The top of a rover's body: it carries equipment and 40 N of payload at y = 165, holds the four upper steering bearings and closes the sides. 150 a year.

Datum: robot centre, top face z = 0, y rearward, mm.

- Bearing housings below: 13.45 spigots at (±100, ±140), four M3 on a 23 circle, at 45°. Their position sets the steering, and each pushes up with 42 N at its wheel's full rise.
- Frame posts: 5.47 spigots, M4, at (±51, ±140).
- Battery tray tabs: outer faces x = ±156.5, M4 at y = ±20, z = -94.
- Rear panel: M4 at x = 0 and ±22, y = 205.
- M3: PC (±50, 6 and 102), converters (±109, -19 and 25); both need air.
- M4: upper deck (±103, -75 and 106); screen stand (105 and -75, -120), (89 and -59, -92).
- Linkage pivots: M3 at (±86, ±14), adjustable by 0.7.
- Lead holes: 20 at (±30, -62), 12.2 at (-80, 62).
- Tyres 135 x 56 at (±137.5, ±140), axles at z = -110.5, steer about the bearings by 35° towards the robot's middle and 55° away from it, and rise 17.

One sheet can be both deck and sides, which saves a seam and its fasteners. It is 1.5 mm 5052, laser-cut, folded and powder-coated black.

The top is 288 x 420 mm. Between the wheels its edges fold down into skirts that slope out to x = ±158 and then drop to the battery tray. They narrow from 256 mm long at the top to 88 mm at the foot, because the tyres swing in there.

The payload stands 25 mm behind the rear posts: 40 N x 25 mm = 1.0 N m, about 11 MPa across the drilled plate. The wheels bend it more, since each bearing housing pushes up 49 mm outside its post: 42 N x 49 mm = 2.1 N m, about 60 MPa if 90 mm of plate shares it. 5052-H32 yields at about 160 MPa; the rest is for knocks.

The steering holes, 13.5 mm for the housings and 5.5 mm for the posts, are cut 0.3 mm small and reamed in one jig after coating, since powder would close the 0.03 to 0.05 mm of play round the spigots. The pivots get 5 mm holes for M3 screws, so they can shift 1 mm before tightening. A cross-shaped opening under the PC lets air in yet leaves its four screw corners; each converter has a 20 x 32 mm vent.

The part in CadQuery (millimetres):

```python
"""Main deck. Here z = 0 is the ground, and the deck's top face is at z = 178."""

import math
import cadquery as cq

SIDES = (1, -1)
CLEAR = {2.5: 2.9, 3: 3.4, 4: 4.5}  # clearance holes


def sin(degrees):
    return math.sin(math.radians(degrees))


def cos(degrees):
    return math.cos(math.radians(degrees))


def tan(degrees):
    return math.tan(math.radians(degrees))


def both(*points):
    """The points and their mirror images in x."""
    return [(side * x, y) for x, y in points for side in SIDES]


def four(x, y):
    return both((x, -y), (x, y))


def circle(diameter, count, start=0):
    return [(diameter / 2 * cos(start + 360 * k / count), diameter / 2 * sin(start + 360 * k / count)) for k in range(count)]


def symmetric(*half):
    """A whole outline from its +x half, given anticlockwise."""
    return [*half, *((-x, y) for x, y in reversed(half))]


WHEELBASE = 280
AXLE_Y = WHEELBASE / 2
KINGPIN_X = 100
PLATE_T = 1.5  # the sheet's thickness
DECK_Z, DECK_X, DECK_FRONT, DECK_REAR, DECK_CLIP = 178, 144, -200, 220, 20
DECK_UNDER = DECK_Z - PLATE_T
SKIRT_X, SKIRT_TOP_X, SKIRT_KNEE_Z, SKIRT_WAIST_Z, SKIRT_FOOT_Z = 158, 148, 135, 119, 72
SKIRT_TOP_Y, SKIRT_KNEE_Y, SKIRT_FOOT_Y = 128, 81, 44
SKIRT_SCREW_Y, SKIRT_SCREW_Z = 20, 84
KINGPIN_WINDOW = 13.5  # H7, reamed in one jig with the holes for the frame posts
SPARE_D, SPARE_HOLES = 3, both((95, -167), (124, -147), (134, 9), (134, -12), (134, -37), (81, 113), (95, 187))
GROMMETS = both((30, -62))
DECK_VENT = (130, 122, 22)  # under the PC: width, length, and the corners that its screws need
CONVERTER_VENT = (20, 32)  # under each converter
DATA_SOCKET = (-80, 62)
FRAME_POSTS = four(51, AXLE_Y)
CHARGE_HOLE = 12.2
REAR_DECK_SCREWS = [(x, 205) for x in (22, 0, -22)]
DOWEL_D = 5.5
HOUSING_PCD = 23
HOUSING_SCREWS = circle(HOUSING_PCD, 4, 45)
PIVOT_SCREWS, PIVOT_FLOAT = [(-14, -14), (-14, 14)], 5  # from the linkage's axis at x = 100, y = 0; the holes are wide, so that the pivot can be lined up
TALL_POSTS = both((103, -75), (103, 106))
STAND_X = 15
STAND_SCREWS = both((90, -120), (74, -92))
PC_Y = 54
PC_SCREWS = four(50, 48)
CONVERTERS = both((109, 3))
CONVERTER_SCREWS = [(0, -22), (0, 22)]
GROMMET_HOLE = 20  # hole in the panel


def setback(angle):
    """From the sharp outer corner to where the bend begins."""
    return 2 * PLATE_T * tan(angle / 2)


def bend(edge, length, angle):
    """Bends the sheet down at an edge, with an inside radius of one thickness. Gives the bend and the place of the next face,
    whose origin is the middle of the bend's end, and whose y points away."""
    section = cq.Plane(edge * cq.Location((0, 0, 0), (1, 0, 0), 90))
    body = (
        cq.Workplane(section)
        .center(0, PLATE_T / 2)
        .rect(length, PLATE_T)
        .revolve(angle, (0, -1.5 * PLATE_T), (-1, -1.5 * PLATE_T))
    )
    place = edge * cq.Location((0, 0, -PLATE_T)) * cq.Location((0, 0, 0), (1, 0, 0), -angle) * cq.Location((0, 0, PLATE_T))
    return body, place


DECK_FITS = [(KINGPIN_WINDOW, four(KINGPIN_X, AXLE_Y)), (DOWEL_D, FRAME_POSTS)]  # these holes are reamed


def deck_sheet():
    slope = math.degrees(math.atan2(DECK_Z - SKIRT_KNEE_Z, SKIRT_X - SKIRT_TOP_X))
    bend_x, back = SKIRT_TOP_X - setback(slope), setback(90 - slope)
    outline = symmetric((DECK_X - DECK_CLIP, DECK_FRONT), (DECK_X, DECK_FRONT + DECK_CLIP), (DECK_X, -SKIRT_TOP_Y - 2), (DECK_X - 2, -SKIRT_TOP_Y - 2), (DECK_X - 2, -SKIRT_TOP_Y),
                        (bend_x, -SKIRT_TOP_Y), (bend_x, SKIRT_TOP_Y), (DECK_X - 2, SKIRT_TOP_Y), (DECK_X - 2, SKIRT_TOP_Y + 2), (DECK_X, SKIRT_TOP_Y + 2),
                        (DECK_X, DECK_REAR - DECK_CLIP), (DECK_X - DECK_CLIP, DECK_REAR))
    kingpins, (width, length, corner) = four(KINGPIN_X, AXLE_Y), DECK_VENT
    holes = [
        *DECK_FITS, (CLEAR[3], spread(kingpins, HOUSING_SCREWS) + spread(CONVERTERS, CONVERTER_SCREWS) + spread([(0, PC_Y)], PC_SCREWS)),
        (CLEAR[4], TALL_POSTS + REAR_DECK_SCREWS + spread([(STAND_X, 0)], STAND_SCREWS)), (PIVOT_FLOAT, both(*spread([(KINGPIN_X, 0)], PIVOT_SCREWS))),
        (SPARE_D, SPARE_HOLES), (GROMMET_HOLE, GROMMETS), (CHARGE_HOLE, [DATA_SOCKET])]
    windows = [(width, length - 2 * corner, 5, [(0, PC_Y)]), (width - 2 * corner, length, 5, [(0, PC_Y)]), (*CONVERTER_VENT, 1, CONVERTERS)]

    deck = cq.Workplane("XY", origin=(0, 0, DECK_UNDER)).polyline(outline).close().extrude(PLATE_T)
    for diameter, places in holes:
        deck = deck.pushPoints(places).circle(diameter / 2).cutBlind(PLATE_T)
    for size_x, size_y, radius, places in windows:
        for place in places:
            window = (
                cq.Workplane("XY", origin=(*place, DECK_UNDER))
                .rect(size_x, size_y)
                .extrude(PLATE_T)
                .edges("|Z")
                .fillet(radius)
            )
            deck = deck.cut(window)

    slant = (DECK_Z - SKIRT_KNEE_Z) / sin(slope) - setback(slope) - back
    edge = cq.Location((bend_x, 0, DECK_UNDER), (0, 0, 1), -90)
    top_bend, shoulder_place = bend(edge, 2 * SKIRT_TOP_Y, slope)
    shoulder = (
        cq.Workplane(cq.Plane(shoulder_place))
        .polyline(symmetric((SKIRT_TOP_Y, 0), (SKIRT_TOP_Y, 3), (SKIRT_KNEE_Y, slant - 3), (SKIRT_KNEE_Y, slant)))
        .close()
        .extrude(PLATE_T)
    )
    knee_bend, skirt_place = bend(shoulder_place * cq.Location((0, slant, 0)), 2 * SKIRT_KNEE_Y, 90 - slope)
    top = SKIRT_KNEE_Z - back
    skirt = (
        cq.Workplane(cq.Plane(skirt_place))
        .polyline(symmetric((SKIRT_KNEE_Y, 0), (SKIRT_KNEE_Y, top - SKIRT_WAIST_Z), (SKIRT_FOOT_Y, top - SKIRT_FOOT_Z)))
        .close()
        .pushPoints(both((SKIRT_SCREW_Y, top - SKIRT_SCREW_Z)))
        .circle(CLEAR[4] / 2)
        .extrude(PLATE_T)
    )
    flank = top_bend.union(shoulder).union(knee_bend).union(skirt)
    return deck.union(flank).union(flank.mirror("YZ"))


def spread(centres, pattern):
    return [(cx + x, cy + y) for cx, cy in centres for x, y in pattern]


result = deck_sheet()
```
